This shaft carries the worm of a valve actuator, 2,000 a year. Measure along it from the wheel's axis, positive toward the spur gears.

- Wheel: bronze, 38 teeth, module 2, pitch diameter 76 mm, 16 mm wide, 50 mm from the shaft's axis. One turn of the shaft moves it one tooth.
- Bearings: two 6201 (12 × 32 × 10 mm), with inner faces at −44 and +46.8 mm. They are fitted at the bench. The whole shaft then slides through the housing's 32 mm bores from the gear end.
- Driving gear: 12 mm bore, from 56.8 to 72.5 mm, with a 4 × 4 × 10 mm key centred at 65 mm. It goes on by hand afterwards.
- Room: −54.5 to 83 mm.

At the rated 50 N m the wheel pushes 1.3 kN along the shaft, either way, and 0.5 kN sideways. A motor stall doubles both. The shaft runs greased at 380 rpm.

One piece of 42CrMo4 bar makes both worm and shaft. It is turned, thread-cut, nitrided and polished, because a hard, smooth flank spares the bronze wheel.

A single-start thread of module 2 has a lead of 6.28 mm. With 50 mm centres its pitch diameter is 24 mm and its outside 28 mm, which passes the 32 mm bores. The shaft beside it is 17 mm, below the 19.2 mm thread root, so the cutter runs out freely. The ends of that 17 mm part are shoulders that pass the thrust to the bearings.

Between bearing centres 101 mm apart, the wheel bends the shaft with 0.48 kN × 25 mm + 1.32 kN × 6 mm = 20 N m. That is 29 MPa at the thread root, and twice that in a stall.

The journals are 12.01 mm for a press fit. The gear's seat is 11.97 mm, so the gear slides on by hand and the rear bearing passes over it freely. A circlip groove at 72.5 mm keeps the gear on.

The model, in build123d:

```python
"""Worm shaft."""

from math import pi, radians, tan
from build123d import *

HALF_W = 57
RIM_H = 5
SHIM_T = 0.5
SPUR_W = 10
WORM_M = 2
WORM_PD = 24
WORM_L = 38
WORM_ROOT_W = 1.5
WORM_FRONT, WORM_REAR, WORM_END, WORM_KEY_Y = -44, 46.8, 76, 65
B6201 = (12, 32, 10)
TIGHT = 0.01
GEARS_Y = HALF_W + RIM_H + SHIM_T
CUT = Mode.SUBTRACT
UP = (Align.CENTER, Align.CENTER, Align.MIN)


def mirrored(half):
    return [*half, *[(u, -v) for u, v in reversed(half)]]


def spin(profile, plane=Plane.XY, mode=Mode.ADD):
    """Revolves (radius, height) corners about the plane's normal; a third number rounds that corner."""
    with BuildSketch(Plane(plane.location * Plane.XZ.location)) as section:
        Polygon(*[p[:2] for p in profile], align=None)
        for r, z, radius in (p for p in profile if len(p) == 3):
            fillet(section.vertices().sort_by_distance((r, z, 0))[0], radius)
    revolve(section.sketch, Axis(plane.origin, plane.z_dir), mode=mode)


def turned(outside, inside=None):
    """A round piece from its outside and its bore, both listed upward."""
    with BuildPart() as piece:
        spin(outside + (inside or [(0, outside[0][1]), (0, outside[-1][1])])[::-1])
    return piece.part


def thread_groove(root, crest, width, flank, lead, first, turns, left=False):
    """Cuts a helical groove about Z that begins on +X at the height first."""
    mouth = width / 2 + abs(crest - root) * tan(radians(flank))
    with BuildPart() as one_turn:
        with BuildLine():
            Helix(lead, lead, root, lefthand=left)
        with BuildSketch(Plane.XZ):
            Polygon(*mirrored([(crest, mouth), (root, width / 2)]), align=None)
        sweep(is_frenet=True)
    for k in range(turns):
        add(Pos(0, 0, first + k * lead) * one_turn.part, mode=CUT)


def keyseat(radius, z, key):
    """DIN 6885 seat in a shaft along Z, open to +X."""
    width, _, length, depth, _ = key
    with BuildSketch(Plane.YZ.offset(radius - depth)) as seat:
        with Locations((0, z)):
            SlotOverall(length, width, rotation=90)
    extrude(seat.sketch, depth, mode=CUT)


WORM_KEY = (4, 4, 10, 2.5, 1.8)
WORM_TIP, WORM_ROOT, JOURNAL = WORM_PD / 2 + WORM_M, WORM_PD / 2 - 1.2 * WORM_M, (B6201[0] + TIGHT) / 2
GEAR_FIT, GEAR_FIT_FROM = B6201[0] / 2 - 0.015, WORM_REAR + B6201[2] - 0.3  # the final gear slides on and off by hand
WORM_OUT = [(JOURNAL - 0.5, WORM_FRONT - B6201[2]), (JOURNAL, WORM_FRONT - B6201[2] + 0.5), (JOURNAL, WORM_FRONT), (8.5, WORM_FRONT), (8.5, -WORM_L / 2 - 3),
            (WORM_TIP, 2 - WORM_L / 2), (WORM_TIP, WORM_L / 2 - 2), (8.5, WORM_L / 2 + 3), (8.5, WORM_REAR), (JOURNAL, WORM_REAR),
            (JOURNAL, GEAR_FIT_FROM), (GEAR_FIT, GEAR_FIT_FROM), (GEAR_FIT, WORM_END - 0.5), (GEAR_FIT - 0.5, WORM_END)]
WORM_CLIP = (11.5, GEARS_Y + SPUR_W, 1.1)


def ring(bore, outside, height):
    with BuildPart() as part:
        Cylinder(outside / 2, height, align=UP)
        Hole(bore / 2)
    return part.part


with BuildPart() as worm:
    add(turned(WORM_OUT), rotation=(0, 0, 60))
    thread_groove(WORM_ROOT, WORM_TIP + 0.3, WORM_ROOT_W, 20, pi * WORM_M, -4 * pi * WORM_M, 8)
    add(Pos(0, 0, WORM_CLIP[1]) * ring(WORM_CLIP[0], 20, WORM_CLIP[2]), mode=CUT)
    keyseat(B6201[0] / 2, WORM_KEY_Y, WORM_KEY)

result = worm.part
```
